- Job: soft finger pad on a sprung wire clip that is squeezed by hand.
- It covers the end of one leg, where 2.5 mm wire turns back on itself in a flat loop: 11.5 mm over the wire, 21.75 mm from the cut end to the crown.
- The leg leaves through the pad's open end.
- It must stay on without glue through daily squeezing, and leave no cut end standing out.
- Finger force acts on its flat sides.
- Dry room, skin contact.
- Four to a machine, 8,000 a year.

The pad has to stretch over the loop and then hold, so I mould it in TPE. Its pocket is 10.7 mm wide against 11.5 mm of wire, and that 0.8 mm of stretch is the only fastening. The pocket's height is the wire's 2.5 mm, so the pad cannot rattle or turn. It is 23.75 mm deep, 2 mm more than the loop is long, which makes the whole pad 26.25 mm long. Fitted, its girth of about 29 mm grows by 1.6 mm, or 5.5%, and the rubber draws up by half that share of its length, about 0.7 mm. A pocket only as deep as the loop would therefore let the cut end stand out by about 0.6 mm, and by more if the wire is cut long. With the pad pushed home, this one reaches about 1.3 mm past the cut end, so it also covers a wire that is cut up to that much too long.

The wall is 1.5 mm all round, which gives a flat oval of 13.7 × 5.5 mm that lies well under a finger. The closed end is thicker, 2.5 mm, because the loop's crown pushes on it when the pad is fitted. Its outer edge is rounded to 2 mm. With one straight pocket open at one end, a plain core forms the inside and no slides are needed.

The model, in FreeCAD:

```python
"""Handle. A soft sheath over the loop of a small collar, along z from its mouth."""

import FreeCAD as App
import Part
from FreeCAD import Vector

ROD_D = 25
HANDLE_STRETCH = 0.8
PEG_COLLAR = (ROD_D, 2.5, 68, 4.5, 16)
HANDLE_WALL = 1.5
HANDLE_LAP = 2  # past the wire's cut end, as the stretched pad draws up

_, wire, _, loop, back = PEG_COLLAR
width, length = 2 * loop + wire - HANDLE_STRETCH, back + loop + wire / 2 + HANDLE_LAP


def slot(width, diameter, height):
    r = diameter / 2
    x = width / 2 - r
    edges = [
        Part.LineSegment(Vector(-x, -r, 0), Vector(x, -r, 0)).toShape(),
        Part.Arc(Vector(x, -r, 0), Vector(x + r, 0, 0), Vector(x, r, 0)).toShape(),
        Part.LineSegment(Vector(x, r, 0), Vector(-x, r, 0)).toShape(),
        Part.Arc(Vector(-x, r, 0), Vector(-x - r, 0, 0), Vector(-x, -r, 0)).toShape(),
    ]
    return Part.Face(Part.Wire(edges)).extrude(Vector(0, 0, height))


cavity = slot(width, wire, length)
height = length + HANDLE_WALL + 1
handle = slot(width + 2 * HANDLE_WALL, wire + 2 * HANDLE_WALL, height)
top_edges = [e for e in handle.Edges if e.BoundBox.ZMin > height - 0.01]
handle = handle.makeFillet(2, top_edges).cut(cavity)

result = handle
Part.show(result)
```
